Four seams between the tray and the cover of a network switch must not leak radio noise. Each gets one strip of this part, which joins the two bare steel faces electrically.

- Working gap in all seams: 1.0 mm.
- Flat lands, width x length: front ledge 7.2 x 433 mm, two side ledges 4.2 x 453 mm, rear lip of the cover 4.2 x 438 mm.
- On the three ledges the cover slides 6 mm over the strip's top as it closes; on the rear lip it closes squarely.
- The cover is thin sheet held by few fixings, so the strip must be soft.
- It must stay in place with the cover off.
- Air beside it reaches about 60 °C.

Four are needed per switch, 80,000 a year, and the fitter should not have to sort them.

Conductive foam is soft enough for a thin cover, and it comes as a stock profile with a conductive adhesive back, so the part is only sawn to length.

I choose a D section, 3 mm wide and 1.5 mm high. In the 1.0 mm gap it is squeezed by a third. The flat side sticks to a 4.2 mm land with 1.2 mm to spare in all, and the round top lets the cover slide over it.

The shortest land is 433 mm, so all strips are 432 mm long and there is nothing to sort. The price is that the side strips leave some 20 mm of their ledges bare; there the seam relies on the lapped sheets.

CAD program (CadQuery, mm):

```python
"""Gasket. Conductive foam of D section, squeezed by a third between tray and cover."""

import cadquery as cq

GASKET_L = 432
GASKET_R = 1.5

gasket = (
    cq.Workplane("YZ")
    .moveTo(-GASKET_R, 0)
    .threePointArc((0, GASKET_R), (GASKET_R, 0))
    .close()
    .extrude(GASKET_L / 2, both=True)
)

result = gasket
```
